The lowest screw of a robot's column cover has no direct way to the column, because a motor stands between them. This part carries that screw. Take the column's flat side as zero for distances outward, and the cover's screw as zero for height and sideways. The cover's M4 screw passes through a post whose foot is 48 mm out, and stands 5 mm out of that foot toward the column. The column has two M4 threads 45 mm up, 6 mm to either side. Beside the screw the motor reaches 39 mm out and 13 mm up, and spans the full width here. The cover's inner face is 54 mm out at the screw and 50 mm out 28 mm higher. Someone leaning on the cover may push with 50 N. The robot is used indoors, and 150 of these are needed a year.

The way round the motor is over its top. A strip with two bends does that: one leg lies on the column, a shelf runs out 25 mm above the cover's screw, and a second leg hangs down outside the motor. The shelf clears the motor by 12 mm, and the outer leg's back is 45 mm out, 6 mm clear of it.

It is cut by laser from 3.04 mm sheet of aluminium 5052-H32, 24 mm wide, and bent with 4.5 mm inside radius, which this alloy takes without cracking. A push of 50 N bends the upper corner with 50 N x 28 mm = 1.4 N m, or about 40 MPa.

The sheet is too thin for a good M4 thread, so the lower leg has a 5.4 mm hole for a press-in nut. Two 4.5 mm holes take the column's screws.

The part in build123d (millimetres):

```python
"""Cover bracket, drawn where it stands in the robot: z is up and -Y is outward.

The column's flat side is at y = -53, and the cover's screw at x = 102, z = 197.
"""

import math
from build123d import *

CLEAR = {2: 2.4, 2.5: 2.9, 3: 3.4, 4: 4.5, 5: 5.5, 6: 6.6}  # ISO 273 medium
PLATE = 3.04


def grid(xs, ys):
    return [(x, y) for x in xs for y in ys]


DECK_TOP = 60
COVER_TOP = 774
BLUE, GREY = -1, 1  # the side of each cover
COVER_FORM = {BLUE: ((130, 85, 61.5), 3, 0, (5, 5)), GREY: ((100, 108.5, 98), 4, 6.5, (6, 14))}
COVER_FORM_X = 74  # where the half widths are taken
COVER_SCREWS = {BLUE: grid([102], (197, 439, 668)), GREY: grid([105], (272, 468, 665))}
SPINE_HALF = 53
BRACKET_Z, BRACKET_SCREWS, BRACKET_POST = 222, grid((96, 108), [242]), 8  # carries the lowest blue screw past the lift motor
CLINCH_SHANK = 5.4  # of a self-clinching nut M4
DOWN = (Align.CENTER, Align.CENTER, Align.MAX)
CUT = Mode.SUBTRACT


def spots(axis, level, points):
    """Places on the face that looks along axis at that level; the points give the other two coordinates."""
    k = "XYZ".index(axis[1])
    way = [int(axis[0] + "1") * (i == k) for i in range(3)]
    return [Plane(origin=(*p[:k], level, *p[k:]), z_dir=way).location for p in points]


def holes(places, d, depth):
    with Locations(*places):
        Cylinder(d / 2, depth, align=DOWN, mode=CUT)


def cover_arc(side):
    """Centre (y, z) and radius of the arc that a cover's side follows from foot to top."""
    levels = (DECK_TOP, (DECK_TOP + COVER_TOP) / 2, COVER_TOP)
    arc = Edge.make_three_point_arc(*[(side * y, z) for y, z in zip(COVER_FORM[side][0], levels)])
    return arc.arc_center.X, arc.arc_center.Y, arc.radius


def cover_half(side, x, z):
    """How far a cover's side stands from the middle plane."""
    y0, z0, r = cover_arc(side)
    skew = math.radians(COVER_FORM[side][2])
    return (side * y0 + side * math.sqrt(r * r - (z - z0) ** 2)) / math.cos(skew) - (x - COVER_FORM_X) * math.tan(skew)


def post_foot(side, k):
    """How far from the middle plane a post stands."""
    return round(cover_half(side, *COVER_SCREWS[side][k]) - 0.7) - BRACKET_POST if (side, k) == (BLUE, 0) else SPINE_HALF


def bent(points, t, r):
    """The section of a bent strip, t thick to the left of the points, with inside radius r."""
    ways = [(Vector(*b) - Vector(*a)).normalized() for a, b in zip(points, points[1:])]
    left = [Vector(-w.Y, w.X) for w in ways]
    other = [Vector(*p) + n * t for p, n in zip(points, [left[0], *[a + b for a, b in zip(left, left[1:])], left[-1]])]
    with BuildSketch() as section:
        Polygon(*points, *[(v.X, v.Y) for v in other[::-1]], align=None)
        for k, (a, b) in enumerate(zip(ways, ways[1:]), 1):
            corners = (Vector(*points[k]), other[k])
            for corner, radius in zip(corners[::-1] if a.cross(b).Z > 0 else corners, (r, r + t)):
                fillet(section.vertices().sort_by_distance(corner)[0], radius)
    return section.sketch


BRACKET_W, BRACKET_R, BRACKET_FACE = 24, 4.5, PLATE - post_foot(BLUE, 0)
BRACKET_PATH = [(-SPINE_HALF, BRACKET_SCREWS[0][1] + 8), (-SPINE_HALF, BRACKET_Z), (BRACKET_FACE, BRACKET_Z), (BRACKET_FACE, COVER_SCREWS[BLUE][0][1] - 8)][::-1]

x = COVER_SCREWS[BLUE][0][0]
with BuildPart() as part:
    extrude(Plane.YZ.offset(x) * bent(BRACKET_PATH, PLATE, BRACKET_R), BRACKET_W / 2, both=True)
    holes(spots("-Y", -SPINE_HALF - PLATE, BRACKET_SCREWS), CLEAR[4], PLATE)
    holes(spots("+Y", BRACKET_FACE, COVER_SCREWS[BLUE][:1]), CLINCH_SHANK, PLATE)

result = part.part
```
